- Carries the springs of a wheel unit above, and its rocking axle below.
- Datum: the unit's centre, x along the axle.
- Four guide sleeves at (±115, ±155): 70 mm body, pushed in from below; 108 mm flange underneath with four M8 screws on a 90 mm circle, at 45°. They must stand parallel.
- A spring round each sleeve presses on the top with up to 18 kN.
- Two lugs 146 mm wide hang below, at y = ±62 to ±87, and take the axle's load.
- Rubber buffers with M8 studs below at (±150, 0); posts above at (±110, 0), each held by an M12 screw from below.
- Room: ±174 mm in x when the rocking axle first touches the buffers, ±170 mm once their rubber has given 6 mm; ±225 mm in y. The rocking axle's flanges and reducers are beyond.
- Road spray. 120 a year.

Four springs press down outside two lugs, so the plate bends along y. Two springs at full load are 36 kN, 68 mm outside a lug's face: 2.45 kN m. At 334 mm wide and 25 mm thick it has 35 cm³, which gives about 70 MPa, or 160 if only the lug's width of 146 mm carried it. S355 plate takes that easily, and the lugs weld straight on.

It is laser-cut to 340 x 420 mm. The corner radius of 55 mm is struck from the sleeves' centres, so 20 mm of steel stays round each 70 mm bore. Between y = -140 and 140 both long edges are set back by 3 mm, to x = ±167. This leaves 3 mm to the axle's flanges when the buffers are squeezed by 6 mm; straight edges at ±170 would leave none. The set-backs end in a radius of 5 mm, which keeps the 20 mm round the bores whole. The buffers, 40 mm across, overhang these edges by 3 mm, which their steel foot plates bridge.

Welding the lugs pulls the plate out of flat. The sleeve bores and their 112 mm spot faces, 1 mm deep, are therefore milled afterwards in one clamping, which keeps the sleeves parallel. Each bore has a lead-in. The sleeves' and buffers' M8 threads are in the plate itself, so no nuts are needed. The posts' screws pass through 13.5 mm holes.

The model, in CadQuery:

```python
"""Carrier plate."""

import math
import cadquery as cq

CLEAR = {3: 3.4, 4: 4.5, 5: 5.5, 6: 6.6, 8: 9, 10: 11, 12: 13.5, 16: 17.5, 20: 22, 24: 26}  # ISO 273 clearance holes
CARRIER = (340, 420, 25)
CARRIER_CORNER = 55
WAIST, WAIST_L, WAIST_R = 334, 280, 5  # the long edges are set back beside the axle's flanges: width left, length, corner radius
RODS = (230, 310)
SLEEVE_D = 70
SLEEVE_PCD = 90
SLEEVE_SPOT, SLEEVE_SPOT_DEEP = 112, 1
ROCK_BUFFER_X = 150
BUMP_X = 110
BUMP_THREAD = (12, 24)
LEAD_IN = 1


def polar(r, angle):
    return (r * math.cos(math.radians(angle)), r * math.sin(math.radians(angle)))


def circle_of(pcd, count, start=0):
    return [polar(pcd / 2, start + 360 * k / count) for k in range(count)]


def corners(size, at=(0, 0)):
    return [(at[0] + i * size[0] / 2, at[1] + j * size[1] / 2) for i in (-1, 1) for j in (-1, 1)]


def pair(pitch):
    return [(s * pitch / 2, 0) for s in (-1, 1)]


SLEEVE_SCREWS = circle_of(SLEEVE_PCD, 4, 45)

waist = (
    cq.Workplane("XY")
    .pushPoints(pair(WAIST + 4 * WAIST_R))
    .rect(4 * WAIST_R, WAIST_L)
    .extrude(CARRIER[2])
    .edges("|Z")
    .fillet(WAIST_R)
)

plate = (
    cq.Workplane("XY")
    .box(*CARRIER, centered=(True, True, False))
    .edges("|Z")
    .fillet(CARRIER_CORNER)
    .cut(waist)
    .pushPoints([(x + u, y + v) for x, y in corners(RODS) for u, v in SLEEVE_SCREWS] + pair(2 * ROCK_BUFFER_X))
    .circle(8 / 2)
    .cutBlind(CARRIER[2])
    .pushPoints(pair(2 * BUMP_X))
    .circle(CLEAR[BUMP_THREAD[0]] / 2)
    .cutBlind(CARRIER[2])
    .pushPoints(corners(RODS))
    .circle(SLEEVE_SPOT / 2)
    .cutBlind(SLEEVE_SPOT_DEEP)
    .pushPoints(corners(RODS))
    .circle(SLEEVE_D / 2)
    .cutBlind(CARRIER[2])
)

# the sleeves' bores have a lead-in at the spot faces
plate = (
    plate.edges("%CIRCLE")
    .filter(lambda e: abs(e.radius() - SLEEVE_D / 2) < 1e-4 and e.Center().z < CARRIER[2] / 2)
    .chamfer(LEAD_IN)
)

result = plate
```
